- A push key for a control panel: it passes the finger's push to a small switch on the circuit board behind, and comes back by itself.
- Datum: the board's front face, at the switch's centre.
- Switch: 2.5 mm high, with a very short stroke.
- Panel: its underside is 7.2 mm above the board and it is 2.8 mm thick. The window for the key is 9.5 mm square with 2 mm corners.
- Neighbouring keys stand 12 mm apart.
- The finger should feel the key above the panel. The key must not fall out through the window.
- Indoors, up to about 50 °C, greasy fingers.
- 3,200 a year, and another 800 of the same shape in red for starting.

Silicone can be button and spring in one piece. A hollow skirt with 0.6 mm walls stands on the board round the switch. Pressing bends it, and it pushes the key back up.

The skirt is 11.6 mm square at the foot, which leaves 0.4 mm to the next key at 12 mm pitch. At the top it is still 10.8 mm wide, so it cannot pass the 9.5 mm window. The button above it is 9 mm square, with 0.25 mm of play on each side, and rises 1 mm above the panel.

Inside, a round plunger ends 0.3 mm over the switch, so the key does not rest on it.

A foot closed all round gives the air under the key no way out. A push of 0.5 mm squeezes it by about 8%, which adds some 0.7 N to the push; air that leaks out under the foot then leaves suction, which slows the key's return. So the foot has two notches, 2 mm wide and 0.3 mm deep, in the sides that face no other key.

The key is pressed in a closed mould that parts at the skirt's foot. A core forms the hollow and the notches, the walls taper toward the top to come free, and no flash lies on the visible face.

CAD program (FreeCAD, mm):

```python
"""Panel key. A rubber key whose thin skirt stands on the board and springs it back; its plunger lies over the switch."""

import FreeCAD as App
import Part
from FreeCAD import Vector

BEZEL_H = 7
KEY_W = 9
SWITCH_H, KEY_SKIRT, KEY_WEB, KEY_RISE = 2.5, 11.6, 0.6, 1  # over PTS810 switches
VENT_W, VENT_H = 2, 0.3  # notches in the skirt's foot, which let the air out and in
PANEL_BOARD_Z = -3
BEZEL_T = 2.8


def oblong(w, h, r, z):
    """A wire round a rectangle with rounded corners, at height z."""
    u, v = w / 2 - r, h / 2 - r
    arcs = [
        Part.makeCircle(r, Vector(i * u, j * v, z), Vector(0, 0, 1), a, a + 90)
        for i, j, a in ((-1, -1, 180), (1, -1, 270), (1, 1, 0), (-1, 1, 90))
    ]
    edges = []
    for arc, following in zip(arcs, arcs[1:] + arcs[:1]):
        start = arc.valueAt(arc.LastParameter)
        end = following.valueAt(following.FirstParameter)
        edges += [arc, Part.makeLine(start, end)]
    return Part.Wire(edges)


PANEL_ROOM = BEZEL_H - BEZEL_T - PANEL_BOARD_Z  # between the display board and the bezel


def tub(size, *levels):
    """A loft through rounded oblongs, each given as (z, inset from the size, corner radius)."""
    wires = [oblong(size[0] - 2 * inset, size[1] - 2 * inset, r, z) for z, inset, r in levels]
    return Part.makeLoft(wires, True, True)


skirt, top = (KEY_SKIRT, KEY_SKIRT), PANEL_ROOM + BEZEL_T + KEY_RISE

body = tub(skirt, (0, 0, 2.5), (PANEL_ROOM, 0.4, 2.5))
key = tub((KEY_W, KEY_W), (PANEL_ROOM, 0, 1.8), (top, 0.05, 1.8))
key = key.makeFillet(0.6, [e for e in key.Edges if e.CenterOfMass.z > top - 0.01])
cavity = tub(skirt, (0, KEY_WEB, 2), (PANEL_ROOM - KEY_WEB, KEY_WEB + 0.4, 2))
plunger_z = SWITCH_H + 0.3
plunger = Part.makeCone(1.5, 2, PANEL_ROOM - plunger_z, Vector(0, 0, plunger_z))

# One bar cuts both notches; the row of keys runs along x, so they face no other key
vents = Part.makeBox(VENT_W, 2 * KEY_SKIRT, VENT_H + 1, Vector(-VENT_W / 2, -KEY_SKIRT, -1))

result = body.fuse(key).cut(cavity).cut(vents).fuse(plunger).removeSplitter()
Part.show(result)
```
